Between a processor's bare silicon die and the copper face of its cooler something has to fill the joint and carry the heat.

- Die: 23 x 18 mm, flat, giving off 70 W.
- Copper face: 25 x 20 mm, centred over the die and parallel to it within normal assembly error. Its height can be set to suit the filler.
- Temperature drop across the joint: 10 K at most.
- Clamping pressure: 0.25 MPa nominal, between 0.1 and 0.35 MPa.
- It is fitted to the copper face first, then turned over and lowered onto the die, so it must stay put without fixings.
- The joint may be opened for repair, and nothing may run out of it in years of warm service.
- 50,000 a year.

A paste would give a thinner joint, but it has to be metered onto every cooler and can creep out when warm. A die-cut film of filled silicone, 5 W/mK, comes at a known thickness and clings to the copper by its own tack.

The thickness follows from the 10 K. At 0.2 mm the drop is 70 x 0.0002 / (5 x 0.000414) = 6.8 K. At 0.3 mm it would already be 10.1 K. The remaining 3 K is for imperfect contact at the two faces, which has to be tested.

The outline is the die's own, 23 x 18 mm, since film beyond the die would carry almost no heat. The copper overlaps it by 1 mm on every side, so a film laid slightly off still lies wholly on copper. It does bare a strip of the die: 0.5 mm off both ways leaves 20 of the 414 mm² uncovered and raises the film's drop from 6.8 to about 7.1 K, which the 10 K still allows. Corners have a 0.5 mm radius, which suits a steel-rule die and peels less easily than a sharp corner.

The part in FreeCAD (millimetres):

```python
"""Thermal film."""

import FreeCAD as App
import Part
from FreeCAD import Vector

DIE = (23, 18)
FILM_T, PAD_T, PAD_R = 0.2, 1.5, 0.5  # the film's thickness, make_pad's default thickness (not used here), the corners' radius


def make_pad(length, width, thickness=PAD_T):
    pad = Part.makeBox(length, width, thickness, Vector(-length / 2, -width / 2, 0))
    upright = [e for e in pad.Edges if abs(e.tangentAt(e.FirstParameter).z) > 0.99]
    return pad.makeFillet(PAD_R, upright)


result = make_pad(*DIE, FILM_T)
Part.show(result)
```
